This plate carries the electronics inside a pressure housing, and draws out with the housing's fore cap. Two a year.

Stations run from its fore end, widths from its centreline.
- Length 480 mm, in a bore of 166 mm; its near face is 8 mm off the axis. It stands on edge, and hangs by its fore end when drawn out.
- A foot at each end: M4 screws 10 mm from the edge, at ±45.
- On top: power board at 125 (holes 120 × 90); PC/104 stack at 258 (holes −42.86/±40, 42.86/−36.2, 42.86/37.46); disk at 370 (61.8 × 76.6).
- Underneath: drive boards at 110, 200 and 290 (70 × 90); port board at 372 (60 × 108); two converters at 432, ±35 (26 × 48).
- Boards stand on M3 studs. Stack, disk and converters have M3 threads of their own.
- Cable bundles cross from side to side near stations 75 and 345.

With units on both faces and no bends needed, a flat laser-cut plate does the job: 6061, 4 mm thick, anodised. It is 160 mm wide. Its far face is 12 mm off the axis, which puts its corners at a radius of 81 mm, and the bore's radius is 83 mm.

Standing on edge, it is a beam 160 mm deep, so 4 mm is enough even when it hangs from one end.

Two kinds of small hole follow from the units. Boards stand on studs, so their holes are tapped M3, with eight turns of thread in the plate. Stack, disk and converters are threaded themselves, so they get 3.4 mm clearance holes and are screwed from the other face. All of these are drilled after cutting, as the laser's edge is too rough for threads this small.

Four slots of 60 × 16 mm, at ±66 mm, pass the cable bundles outside the boards' screws.

The part in build123d (millimetres):

```python
"""Tray."""

from build123d import *

FOOT_BAR = (164, 16, 20)
TRAY_L, TRAY_W, TRAY_T = 480, 160, 4
TRAY_SCREWS_Y = (-45, 45)
TRAY_SLOTS = [(75, -66), (75, 66), (345, -66), (345, 66)]
BOARD_EDGE = 5
POWER_BOARD, POWER_BOARD_X = (130, 100), 125
DRIVE_BOARD, DRIVE_BOARDS_X = (80, 100), (110, 200, 290)
PORT_BOARD, PORT_BOARD_X = (70, 118), 372
COMPUTER_X, COMPUTER_HOLES = 258, [(-42.86, -40), (-42.86, 40), (42.86, -36.2), (42.86, 37.46)]  # PC/104, 96 x 90
DISK_X, DISK_HOLES = 370, [(x, y) for x in (-30.9, 30.9) for y in (-38.3, 38.3)]  # SFF-8201
CONVERTERS, CONVERTER_HOLES = [(432, -35), (432, 35)], [(x, y) for x in (-13, 13) for y in (-24, 24)]  # quarter bricks
CLEAR = {3: 3.4, 4: 4.5, 5: 5.5, 6: 6.6, 8: 9, 10: 11}


def pierce(d, places):
    with Locations(*places):
        Circle(d / 2, mode=Mode.SUBTRACT)


def board_holes(size):
    return [(x * (size[0] / 2 - BOARD_EDGE), y * (size[1] / 2 - BOARD_EDGE)) for x in (-1, 1) for y in (-1, 1)]


def shifted(places, dx, dy=0):
    return [(x + dx, y + dy) for x, y in places]


TRAY_END_HOLES = [(x, y) for x in (FOOT_BAR[2] / 2, TRAY_L - FOOT_BAR[2] / 2) for y in TRAY_SCREWS_Y]
TRAY_TOP_POSTS = shifted(board_holes(POWER_BOARD), POWER_BOARD_X)
DRIVE_POSTS, PORT_POSTS = [hole for x in DRIVE_BOARDS_X for hole in shifted(board_holes(DRIVE_BOARD), x)], shifted(board_holes(PORT_BOARD), PORT_BOARD_X)
TRAY_UNDER_POSTS = DRIVE_POSTS + PORT_POSTS
TRAY_TOP_UNITS = shifted(COMPUTER_HOLES, COMPUTER_X) + shifted(DISK_HOLES, DISK_X)
TRAY_UNDER_UNITS = [hole for place in CONVERTERS for hole in shifted(CONVERTER_HOLES, *place)]

with BuildPart() as tray:
    with BuildSketch():
        RectangleRounded(TRAY_L, TRAY_W, 3, align=(Align.MIN, Align.CENTER))
        pierce(CLEAR[4], TRAY_END_HOLES)
        pierce(3, TRAY_TOP_POSTS + TRAY_UNDER_POSTS)  # M3
        pierce(CLEAR[3], TRAY_TOP_UNITS + TRAY_UNDER_UNITS)
        with Locations(*TRAY_SLOTS):
            SlotOverall(60, 16, mode=Mode.SUBTRACT)
    extrude(amount=TRAY_T)

result = tray.part
```
